Please design the lid over a grease-filled gear pocket on the side of a robot's wrist. The origin is the wrist's bending axis on the machined face; z points to the tool.

The face is 110 mm wide. It is round below, with 55 mm radius about the origin, straight to z = 92, then closes in to a flat end at z = 128. The pocket is a slot 66 mm wide with round ends centred at z = 0 and z = 84. The gears in it stay 12 mm below the face. M5 threads, 12 deep, stand at (±22, −38), (±43, 47) and (±32, 116).

Coolant jets and grinding grit hit it, and the joint must hold IP65. It leads the way past fixtures, so nothing should snag. It comes off for service. 300 a year.

IP65 over an oblong pocket needs a stiff, flat joint, so I mill the cover from 6061-T6 plate and leave it 8 mm thick behind the joint. The inside is cut first, so seal groove and spigot share one set-up.

A spigot 65.6 mm wide and 3 high drops into the pocket with 0.2 mm of play each side. It locates the cover and stays 9 mm off the gears. Round it runs a groove 2.7 mm wide and 1.6 deep for a 2 mm O-ring, squeezed by a fifth. All six screws lie outside that ring, so their holes need no seals.

The outline follows the wrist's face. Screw heads sink 5 mm and end flush, with 3 mm of metal under them, and the outer edge is rounded 3 mm, so nothing catches. The cover is tumbled and painted, with the sealing face masked.

The part in build123d (millimetres):

```python
"""Wrist cover. x and z are the brief's, but the origin lies on the bending axis 108 mm inside the wrist: the machined face is y = -108, and the cover's outside looks towards -y."""

import math
from collections import namedtuple
from build123d import *

Holes = namedtuple("Holes", "kind axis at d mouth end pitch", defaults=[0])  # drilled, blind, sunk, reamed, blind reamed, tapped or tapped through
Seat = namedtuple("Seat", "axis d mouth floor at lead keep", defaults=[(0, 0), 0, 0])  # a machined round face or bore, its lead-in, and the spigot that it leaves
Groove = namedtuple("Groove", "axis bore cord face way at", defaults=[(0, 0)])  # for an O-ring in a flat face
Slot = namedtuple("Slot", "start end mouth floor")  # sunk along z, between the centres of its round ends
Spur = namedtuple("Spur", "module teeth start end")
Keyway = namedtuple("Keyway", "bore key start end")  # broached in a hub, towards +x
Spline = namedtuple("Spline", "start end")  # hobbed on a stem or broached in a hub; a tooth of the stem points to +x


def ring(d, count, first=0, about=(0, 0), step=None):
    """Places on a bolt circle."""
    turns = [math.radians(first + k * (step or 360 / count)) for k in range(count)]
    return [(about[0] + d / 2 * math.cos(t), about[1] + d / 2 * math.sin(t)) for t in turns]


def polar(radius, angle, about=(0, 0)):
    return ring(2 * radius, 1, angle, about)[0]


DRAFT = 1.2
SLOPE = math.tan(math.radians(DRAFT))
PITCH = {3: 0.5, 4: 0.7, 5: 0.8, 6: 1, 8: 1.25, 10: 1.5, 12: 1.75, 14: 2, 16: 2}
CLEAR = {3: 3.4, 4: 4.5, 5: 5.5, 6: 6.6, 8: 9, 10: 11, 12: 13.5, 14: 15.5, 16: 17.5}
SINK = {5: 10, 6: 11, 8: 15, 14: 24, 16: 26}
PRESSURE_ANGLE = 20
SPLINE_MODULE = 0.4
SPLINE_TEETH = 27
SPLINE_SHIFT = 0.375
SPLINE_D = 12
SPLINE_BORE = 10.6
KEY_SLOT_WIDTH = 6
CARRIER_END = 81
SIDE_RIM = Spur(1.5, 28, CARRIER_END + 1, CARRIER_END + 13)
SIDE_PITCH = SIDE_RIM.module * SIDE_RIM.teeth
COVER_R, COVER_STRAIGHT, COVER_END, COVER_END_HALF, COVER_Y = 55, 92, 128.5, 41, (-116, -108)
CROSS_STATION = 2 * SIDE_PITCH
POCKET_WIDTH = 66
COVER_SCREWS = [(s * x, z) for x, z in ((22, -38), (43, 47), (32, 116)) for s in (1, -1)]
COVER_EDGE, COVER_SPIGOT = 3, 3
COVER_GROOVE = Groove("Y", POCKET_WIDTH + 5, 2, COVER_Y[1], -1)  # drawn out to follow the gear pocket
COVER_SINKS = Holes("sunk", "Y", COVER_SCREWS, SINK[5], COVER_Y[0], COVER_Y[0] + 5)
COVER_HOLES = Holes("drilled", "Y", COVER_SCREWS, CLEAR[5], COVER_SINKS.end, COVER_Y[1])


def point(axis, at, level):
    return Vector(*{"X": (level, *at), "Y": (at[0], level, at[1]), "Z": (*at, level)}[axis])


def side(y):
    """The plane at y, with the piece's x and z as its own x and y; it looks towards -y."""
    return Plane.XZ.offset(-y)


def way_of(start, end):
    return 1 if end > start else -1


def outline(corners, plane=Plane.XY):
    """A face through corners (u, v) or (u, v, radius)."""
    if sum(a[0] * b[1] - a[1] * b[0] for a, b in zip(corners, corners[1:] + corners[:1])) < 0:
        corners = corners[::-1]
    with BuildSketch(plane) as sketch:
        with BuildLine():
            Polyline(*[c[:2] for c in corners], close=True)
        make_face()
        for u, v, radius in [c for c in corners if len(c) > 2]:
            fillet(sketch.vertices().sort_by_distance((u, v, 0))[0], radius)
    return sketch.sketch.face()


def lathed(axis, profile, at=(0, 0), mode=Mode.ADD):
    """A body of revolution from its half section: (radius, level) or (radius, level, edge radius)."""
    radial, along = point(axis, (1, 0), 0), point(axis, (0, 0), 1)
    plane = Plane(point(axis, at, 0), x_dir=radial, z_dir=radial.cross(along))
    return revolve(outline(profile, plane), Axis(plane.origin, along), mode=mode)


def pitch_of(holes):
    return holes.pitch or PITCH[holes.d]


def groove_sizes(groove):
    """Middle diameter, width and depth: the ring is squeezed by a fifth."""
    return groove.bore + groove.cord, round(1.35 * groove.cord, 1), round(0.8 * groove.cord, 1)


def cutters(f):
    """What a seat, slot, O-ring groove, keyway, hub's spline or set of holes takes away. A blind thread has its tap drill 3 pitches deeper."""
    if isinstance(f, Slot):
        with BuildSketch(Plane.XY.offset(f.mouth)) as slot:
            SlotCenterPoint((Vector(f.start) + Vector(f.end)) / 2, f.end, KEY_SLOT_WIDTH)
        return [extrude(slot.sketch, f.floor - f.mouth, mode=Mode.PRIVATE)]
    if isinstance(f, Spline):
        return [prism(broach_outline(), "Z", f.start, f.end, mode=Mode.PRIVATE)]
    if isinstance(f, Keyway):
        return [prism(rectangle((0, f.bore / 2 + f.key.hub_depth), about(0, f.key.width)), "Z", f.start, f.end, mode=Mode.PRIVATE)]
    if isinstance(f, Groove):
        d, width, depth = groove_sizes(f)
        return [lathed(f.axis, rectangle(about(d / 2, width), (f.face, f.face + f.way * depth)), f.at, Mode.PRIVATE)]
    if isinstance(f, Seat):
        r, inner, sunk = f.d / 2, f.keep / 2, f.mouth + way_of(f.mouth, f.floor) * f.lead
        if f.keep:
            section = [(inner - f.lead, f.mouth), (r, f.mouth), (r, f.floor), (inner, f.floor)] + [(inner, sunk)] * bool(f.lead)
        else:
            section = [(r + f.lead, f.mouth), (0, f.mouth), (0, f.floor), (r, f.floor)] + [(r, sunk)] * bool(f.lead)
        return [lathed(f.axis, section, f.at, Mode.PRIVATE)]
    section = [(0, f.mouth), (f.d / 2, f.mouth), (f.d / 2, f.end)]
    if f.kind == "tapped":
        r, floor = (f.d - pitch_of(f)) / 2, f.end + 3 * pitch_of(f) * way_of(f.mouth, f.end)
        section += [(r, f.end), (r, floor)]
    hole = lathed(f.axis, section + [(0, section[-1][1])], mode=Mode.PRIVATE)
    return [hole.moved(Pos(point(f.axis, at, 0))) for at in f.at]


def machine(*features):
    if features:
        add([cutter for f in features for cutter in cutters(f)], mode=Mode.SUBTRACT)


def prism(corners, axis, start, end, draft=0, mode=Mode.ADD):
    """An outline across an axis, extruded from start to end."""
    plane = {"X": Plane.YZ.offset(start), "Y": side(start), "Z": Plane.XY.offset(start)}[axis]
    return extrude(outline(corners, plane), abs(end - start), dir=point(axis, (0, 0), way_of(start, end)), taper=draft, mode=mode)


def half_gap(radius, pitch_radius, module, backlash):
    """Half the angle between two involute flanks, in radians."""
    involute = lambda angle: math.tan(angle) - angle
    base = pitch_radius * math.cos(math.radians(PRESSURE_ANGLE))
    return (math.pi * module / 2 + backlash) / (2 * pitch_radius) - involute(math.radians(PRESSURE_ANGLE)) + involute(math.acos(min(base / radius, 1)))


def spline_gain():
    """What the profile shift adds to the thickness of a stem's tooth."""
    return 2 * SPLINE_SHIFT * SPLINE_MODULE * math.tan(math.radians(PRESSURE_ANGLE))


def broach_outline():
    """The corners of a hub's spline: three points of each flank; its tips are left by the bore."""
    half_tooth = lambda r: 180 / SPLINE_TEETH - math.degrees(half_gap(r, SPLINE_MODULE * SPLINE_TEETH / 2, SPLINE_MODULE, -spline_gain()))
    flank = [(r, half_tooth(r)) for r in (SPLINE_BORE / 2 - 0.05, (SPLINE_BORE + SPLINE_D) / 4, SPLINE_D / 2)]
    return [polar(r, 360 * k / SPLINE_TEETH - way * angle) for k in range(SPLINE_TEETH) for way in (1, -1) for r, angle in flank[::way]]


def rectangle(u, v, radius=0):
    return [(a, b, radius)[: 3 if radius else 2] for a, b in ((u[0], v[0]), (u[1], v[0]), (u[1], v[1]), (u[0], v[1]))]


def about(centre, size):
    return centre - size / 2, centre + size / 2


def cover_outline(y):
    """The cover's outline, which the wrist's machined face shares."""
    with BuildSketch(side(y)) as sketch:
        with BuildLine():
            CenterArc((0, 0), COVER_R, 180, 180)
            for s in (1, -1):
                flank = Line((s * COVER_R, 0), (s * COVER_R, COVER_STRAIGHT))
                shoulder = TangentArc(flank @ 1, (s * COVER_END_HALF, COVER_END - SLOPE * COVER_END_HALF), tangent=(0, 1))
                Line(shoulder @ 1, (0, COVER_END))
        make_face()
        fillet(sketch.vertices().group_by(Axis.Y)[-2], 6)
    return sketch.sketch.face()


def gear_pocket(y, width=POCKET_WIDTH):
    with BuildSketch(side(y)) as pocket:
        with Locations((0, CROSS_STATION / 2)):
            SlotCenterToCenter(CROSS_STATION, width, rotation=90)
    return pocket.sketch.face()


with BuildPart() as cover:
    extrude(cover_outline(COVER_Y[1]), COVER_Y[1] - COVER_Y[0], dir=(0, -1, 0))
    fillet(cover.faces().sort_by(Axis.Y)[0].edges(), COVER_EDGE)
    extrude(gear_pocket(COVER_Y[1], POCKET_WIDTH - 0.4), COVER_SPIGOT, dir=(0, 1, 0))
    middle, width, depth = groove_sizes(COVER_GROOVE)
    extrude(gear_pocket(COVER_Y[1], middle + width) - gear_pocket(COVER_Y[1], middle - width), depth, dir=(0, -1, 0), mode=Mode.SUBTRACT)
    machine(COVER_SINKS, COVER_HOLES)

result = cover.part
```
